The front of a robot's camera mast has to close against drips and carry a router and a cable chain's anchor on its inner face. Datum: deck top, middle of the mast's front face.

- Side walls: inner faces 238 mm apart. Each has M4 screw holes 15 mm behind the front face, at 60, 350, 640, 930 and 1,180 mm high. The screws go in from outside, and nobody can hold a nut inside.
- Below is a foot plate whose top is 15 mm high. Above, a collar's underside is at 1,246 mm.
- Router: four M4 threads, 40 mm to each side, at 1,040 and 1,167 mm. Anchor: two M4, 40 mm to each side, at 845 mm.
- Two cable grommets for 40 mm holes in 2 mm sheet, 70 mm to each side, 45 mm high.
- Router 0.3 kg; a person's push of 200 N.
- Low weight; damp air. 50 a year.

The cover has to reach both side walls and offer threads to screws from outside. A channel does both: a front 238 mm wide, with two flanges folded back along the walls.

The flanges are 26 mm deep. That puts the screws, 15 mm behind the front, 11 mm from the free edge. Each flange takes five M4 clinch nuts, so nothing has to be held from inside. The flanges also stiffen a tall, thin front against a push.

It is 2 mm 5052-H32, light and sound in damp air, and the thickness that the grommets ask for. It stands on the foot plate and is 1,230 mm long, which leaves 1 mm under the collar.

The front has six 4.5 mm holes for router and anchor and two of 40 mm for the grommets, all laser-cut before folding. Powder coat finishes it, with the nut holes masked.

CAD program (CadQuery, mm):

```python
"""Mast cover."""

import cadquery as cq

SIDES = (1, -1)  # right, left
CLEAR = {3: 3.4, 4: 4.5, 5: 5.5, 6: 6.6, 8: 9.0, 10: 11.0}  # ISO 273 medium
CLINCH_HOLE = {3: 4.2, 4: 5.4}
ENTRY_HOLE = 40
SHEET = 2
WAY_Z = 45
REAR_WAY_XS = (-70, 70)
MAST_W = 242
MAST_H = 1246
COVER_FLANGE, COVER_SCREW_Y, COVER_SCREW_ZS = 26, 15, (60, 350, 640, 930, 1180)
FACE_SCREW_X, ROUTER_ZS, ANCHOR_Z = 40, (1040, 1167), 845
FOOT_T = 15

MAST_IN = MAST_W / 2 - SHEET
ROUTER_SCREWS = [(s * FACE_SCREW_X, z) for s in SIDES for z in ROUTER_ZS]
ANCHOR_SCREWS = [(s * FACE_SCREW_X, ANCHOR_Z) for s in SIDES]


def block(width, y, r):
    """A block from y to the flange tips, as high as the cover, with its two edges at y rounded by r."""
    return (
        cq.Workplane("XY", origin=(0, y, FOOT_T))
        .box(width, COVER_FLANGE - y, MAST_H - FOOT_T - 1, centered=(True, False, False))
        .edges("|Z and <Y")
        .fillet(r)
    )


cover = block(2 * MAST_IN, 0, 2 * SHEET).cut(block(2 * (MAST_IN - SHEET), SHEET, SHEET))

clinch_holes = (
    cq.Workplane("YZ")
    .pushPoints([(COVER_SCREW_Y, z) for z in COVER_SCREW_ZS])
    .circle(CLINCH_HOLE[4] / 2)
    .extrude(MAST_IN, both=True)
)
screw_holes = (
    cq.Workplane("XZ")
    .pushPoints(ROUTER_SCREWS + ANCHOR_SCREWS)
    .circle(CLEAR[4] / 2)
    .extrude(-SHEET)
)
entry_holes = (
    cq.Workplane("XZ")
    .pushPoints([(x, WAY_Z) for x in REAR_WAY_XS])
    .circle(ENTRY_HOLE / 2)
    .extrude(-SHEET)
)

result = cover.cut(clinch_holes).cut(screw_holes).cut(entry_holes)
```
